A vacuum gripper lifts cartons with a foam face. Between the foam and the vacuum chamber above it lies this plate. Its job is to close the chamber and to share the suction among the foam's cells. Positions are from the gripper's centre.

- Chamber above: 200 × 90 mm, with a soft seal 4.5 mm wide round it. The gripper's outline is 230 × 120 mm with 18 mm corners.
- Four M4 threads in the gripper, 156 × 108 mm apart.
- Foam below: glued on, with 32 cells in 8 rows of 4, spaced 26 and 24 mm. It leaves 10 mm free round each screw.
- Cells that miss the carton must not spoil the vacuum in the others.
- Vacuum 0.4 bar; a pull of 140 N from the carton.
- Worn foam is changed together with the plate.
- Every gram counts against the payload.
- 40 a year, plus spares.

The worst case is a gripper with nothing under it: at most 0.4 bar then presses the plate into the chamber. Across the 90 mm span a strip sees 0.04 × 90² / 8 = 40 N mm per mm of width. At 3.04 mm thick that is 26 MPa and a bow of about 0.2 mm. Aluminium 5052 carries this easily and weighs about 0.22 kg, so I use it, anodised against wear.

The outline is laser cut to the gripper's 230 × 120 mm. Each foam cell gets one drilled hole of only 1.2 mm. A covered cell is still emptied through it, while an open one lets in just a thin jet. How many may stay open depends on the vacuum pump and is to be tested.

The four screw holes lie outside the seal, so they can't leak into the chamber. They are countersunk from the foam side, with 9 mm sinks in 3.04 mm of metal, so the heads lie flush and can be reached through the foam.

The part in CadQuery (millimetres):

```python
"""Suction plate. The gripper's centre lies at x = -38, y = 0; the foam side is z = 0, and the chamber lies toward +z."""

import cadquery as cq

CLEAR = {2.5: 2.9, 3: 3.4, 4: 4.5, 5: 5.5, 6: 6.6, 8: 9, 10: 11}  # ISO 273 medium
STOUT = 3.04
PAD_L = 230
PAD_W = 120
PAD_R = 18
PAD_SHIFT = -38
ORIFICE_D = 1.2

plate = (
    cq.Workplane("XY", origin=(PAD_SHIFT, 0, 0))
    .box(PAD_L, PAD_W, STOUT, centered=(True, True, False))
    .edges("|Z")
    .fillet(PAD_R)
    .faces(">Z")
    .workplane(origin=(PAD_SHIFT, 0, STOUT))
    .rarray(26, 24, 8, 4)
    .hole(ORIFICE_D)
    .faces("<Z")
    .workplane(origin=(PAD_SHIFT, 0, 0))
    .rarray(PAD_L - 74, PAD_W - 12, 2, 2)
    .cskHole(CLEAR[4], 9, 90)
)

result = plate
```
